At the rear of a treadmill deck, one of these on each side rail carries an end of the roller's fixed axle and a corner of the platform. Datum is the axle's centre, 13 mm above the 25 mm wide rail. The 17 mm axle ends 9 mm inboard of the rail's centreline and has an M6 cross-thread 25 mm inboard, for a bolt that pulls it rearward with 600 N, steadily for years. It must slide 15 mm rearward and 9 mm forward. A spacer on the axle ends 34.5 mm inboard and is located by the bracket. The platform's underside lies 4 mm above datum and starts 32 mm ahead. On the rail's centreline are an M8 platform bolt 62 mm ahead and an M4 thread 20 mm behind. A cover's end wall stands 48 mm behind. 100,000 a year.

The hard part is the steady 600 N, applied 25 mm to one side of the rail. Plain nylon would creep, so I mould it in PA6 with 30% glass.

The bolt's head bears on a boxed rear wall: two skins, at least 2.8 and 2.4 mm thick, about 8.4 mm apart between centres. Two ribs run forward from it past the axle's end, about 6 mm either side of the centreline, and prop it. Bending at the nearer rib is 600 × 18.8/8.4 = 1,340 N in each skin, about 21 MPa.

The axle lies in an open notch that gives it 17 mm rearward and 11 forward. The front half is 10 mm lower and carries the platform. Pockets leave ribs of about 2 mm on a 3 mm floor, so no lump sinks.

Notches and bolt holes are repeated on both sides, so one mould serves left and right. Two side pins form the holes.

The model, in FreeCAD:

```python
"""Roller bracket. x = 0 is the rail's centreline and z = 0 the height of the axle's centre; y runs forward, and the axle's centre lies at y = -1400. The axle slides in its notches, the tension bolt bears on its boxed rear wall, which a spine props, and the platform lies on its front half."""

import math

import FreeCAD as App
import Part
from FreeCAD import Vector

SIDES = (1, -1)  # right, left
WALL, DRAFT = 3, 2  # mouldings
CLEAR_M8 = 9
CLEAR_M6 = 6.6
CLEAR = 4.8
DECK_TUBE = (25, 50, 2.5)
DECK_X = 315
DECK_Z = -38
DECK_TOP = DECK_Z + DECK_TUBE[1] / 2
ROLLER_D = 45
ROLLER_Y = -1400
AXLE_D = 17
TENSION_X = 290
FACE_T = 0.5
PLATFORM_REAR = -1368
PLATFORM_T = 18
PLATFORM_TOP = ROLLER_D / 2 - FACE_T
PLATFORM_LOW = PLATFORM_TOP - PLATFORM_T
REAR_BOLT = (DECK_X, -1338)
BRACKET_SCREW_Y = -1420
BRACKET_REAR = -1437
BRACKET_FRONT = -1312
BRACKET_W = 68
BRACKET_SPINE, AXLE_REARMOST, AXLE_FOREMOST = 8, ROLLER_Y - 26, ROLLER_Y + 20  # how far from the centreline the notches start, and their rear and front ends; the pockets trim the spine between them to 7.2 a side
ORIGIN, X, Y, Z = Vector(0, 0, 0), Vector(1, 0, 0), Vector(0, 1, 0), Vector(0, 0, 1)


def ridge(w, l, h, inset):
    """A bar along y, 2 l long, whose half width narrows from w by inset over its height h."""
    points = [Vector(-w, -l, 0), Vector(w, -l, 0), Vector(w - inset, -l, h), Vector(inset - w, -l, h), Vector(-w, -l, 0)]
    return Part.Face(Part.makePolygon(points)).extrude(Vector(0, 2 * l, 0))


def slab(x0, x1, y0, y1, z0, z1, r=0, draft=DRAFT):
    """A block with corners of radius r that narrows from z0 toward z1."""
    w, l, h = (x1 - x0) / 2, (y1 - y0) / 2, abs(z1 - z0)
    inset = h * math.tan(math.radians(draft))
    if r:
        parts = [ridge(l, w - r, h, inset).rotated(ORIGIN, Z, 90)]
        corner = Part.makeCone(r, r - inset, h, ORIGIN, Z, 90)
        for angle, i, j in ((0, 1, 1), (90, -1, 1), (180, -1, -1), (270, 1, -1)):
            parts.append(corner.rotated(ORIGIN, Z, angle).translated(Vector(i * (w - r), j * (l - r), 0)))
        block = ridge(w, l - r, h, inset).multiFuse(parts).removeSplitter()
    else:
        block = ridge(w, 2 * l, h, inset).common(ridge(l, 2 * w, h, inset).rotated(ORIGIN, Z, 90))
    if z1 < z0:
        block = block.rotated(ORIGIN, X, 180)
    return block.translated(Vector((x0 + x1) / 2, (y0 + y1) / 2, z0))


def bracket_holes():
    holes = []
    for s in SIDES:
        rear = Vector(s * (DECK_X - TENSION_X), BRACKET_REAR, 0)
        holes += [Part.makeCylinder(CLEAR_M6 / 2, 13, rear, Y), Part.makeCylinder(7, 60, rear, -Y)]
    return holes


half, step, top = BRACKET_W / 2, PLATFORM_REAR - 3, 14
bracket = slab(-half, half, BRACKET_REAR - 1, BRACKET_FRONT, DECK_TOP, top, 4, 0.6)
bracket = bracket.cut(slab(-50, 50, step, BRACKET_FRONT + 10, top, PLATFORM_LOW))
for y0, y1 in ((BRACKET_REAR + 2.8, AXLE_REARMOST - 2.4), (AXLE_REARMOST, step + 1), (step + 3, REAR_BOLT[1] - 7.5), (REAR_BOLT[1] - 5.5, REAR_BOLT[1] + 5.5),
               (REAR_BOLT[1] + 7.5, BRACKET_FRONT - 3)):
    pocket = slab(-5.3, 5.3, y0, y1, top, DECK_TOP + WALL, 1, 0.6)
    for i in range(-2, 3):
        bracket = bracket.cut(pocket.translated(Vector(i * (DECK_X - TENSION_X) / 2, 0, 0)))
for x0, x1 in ((BRACKET_SPINE, 50), (-50, -BRACKET_SPINE)):
    bracket = bracket.cut(slab(x0, x1, AXLE_REARMOST, AXLE_FOREMOST, top, -AXLE_D / 2, 0, 0.6))
for d, y in ((CLEAR, BRACKET_SCREW_Y), (CLEAR_M8, REAR_BOLT[1])):
    bracket = bracket.cut(Part.makeCylinder(d / 2, -DECK_TOP, Vector(0, y, DECK_TOP)))
for hole in bracket_holes():
    bracket = bracket.cut(hole)

result = bracket.removeSplitter()
Part.show(result)
```
